A cabinet door has to stay shut while its main switch is ON, and this part behind the door does the holding. From the door's inner face and the switch axis: the door has a 30 mm hole and four 4 mm holes on a 48 mm square, and 3.5 mm screws pass from behind into the handle's frame outside. A handle part 28 mm across protrudes up to 8.5 mm through the hole. The switch's shaft ends in a head with a 14 mm core and two wings, 22 mm across and 7.5 thick, upright at OFF and level at ON. With the door shut the wings' back faces lie up to 9 mm behind the door. At ON they must hold a 300 N pull; at OFF the head must pass freely, even when its 2 mm point arrives 5 mm off the axis. We need 50,000 a year.

The head itself can be the bolt, so this part only has to be a keyhole in the right place. It is injection moulded in PA6-GF30, in a plain two-plate tool.

A flange 57 mm square and 3 thick lies against the door under the four screws. A cup 35 mm across reaches back from it. Its floor starts 10 mm behind the door, beyond both the handle part and the wings, and is 4 mm thick.

The floor has a 15 mm bore with an upright slot 10 x 23 mm. At OFF the wings pass with 1.25 mm on each side. At ON each wing overlaps the floor by 3.5 mm, and 300 N gives 150 / (7.5 x 3.5) ≈ 6 MPa of bearing pressure.

The keyhole's back edge opens at 45° by 2 mm all round. The bore is then 19 mm wide at its mouth and catches the head's point up to about 8 mm off the axis. A 1.5 mm radius strengthens the cup's root.

The part in CadQuery (millimetres):

```python
"""Interlock plate. Origin on the face that lies against the door; the head's wings pass the keyhole at OFF only"""

import cadquery as cq

DRAFT = 0.5
FIXING, FIXING_D, DOOR_HOLE = 48, 4, 30  # door drilling: four holes on a square round one, sheet 1 to 3 thick
LOCK, LOCK_R, LOCK_T, LOCK_DEPTH, LOCK_FLOOR, LOCK_LEAD, KEYHOLE_D, KEYWAY = 57, 4.5, 3, 10, 4, 2, 15, (10, 23)


def block(w, h, z0, z1, r, draft=DRAFT):
    """A drafted wall or pocket."""
    outline = cq.Sketch().rect(w, h).vertices().fillet(r)
    return cq.Workplane("XY", origin=(0, 0, z0)).placeSketch(outline).extrude(z1 - z0, taper=draft)


def post(d, z0, z1, draft=DRAFT):
    """A drafted boss or hole."""
    return cq.Workplane("XY", origin=(0, 0, z0)).circle(d / 2).extrude(z1 - z0, taper=draft)


back, lead = -LOCK_DEPTH - LOCK_FLOOR, LOCK_LEAD

# plate and cup, with a fillet where the cup leaves the plate
cup = post(DOOR_HOLE + 5, 0, back, draft=1).faces("<Z").edges().fillet(2)
plate = (
    block(LOCK, LOCK, 0, -LOCK_T, r=LOCK_R, draft=1)
    .union(cup)
    .edges(cq.selectors.BoxSelector((-1, -1, -LOCK_T - 0.1), (1, 1, -LOCK_T + 0.1)))
    .fillet(1.5)
)
plate = plate.cut(post(DOOR_HOLE, 0, -LOCK_DEPTH, draft=1).faces("<Z").edges().fillet(0.8))

fixings = (
    cq.Workplane("XY")
    .rect(FIXING, FIXING, forConstruction=True)
    .vertices()
    .circle(FIXING_D / 2)
    .extrude(-LOCK_T, taper=DRAFT)
)
plate = plate.cut(fixings)

# keyhole and its lead-in
plate = (
    plate.cut(post(KEYHOLE_D, -LOCK_DEPTH, back))
    .cut(block(*KEYWAY, -LOCK_DEPTH, back, r=2))
    .cut(post(KEYHOLE_D + 2 * lead, back, back + lead + 0.5, draft=45))
    .cut(block(*(size + 2 * lead for size in KEYWAY), back, back + lead + 0.5, r=2 + lead, draft=45))
)

result = plate
```
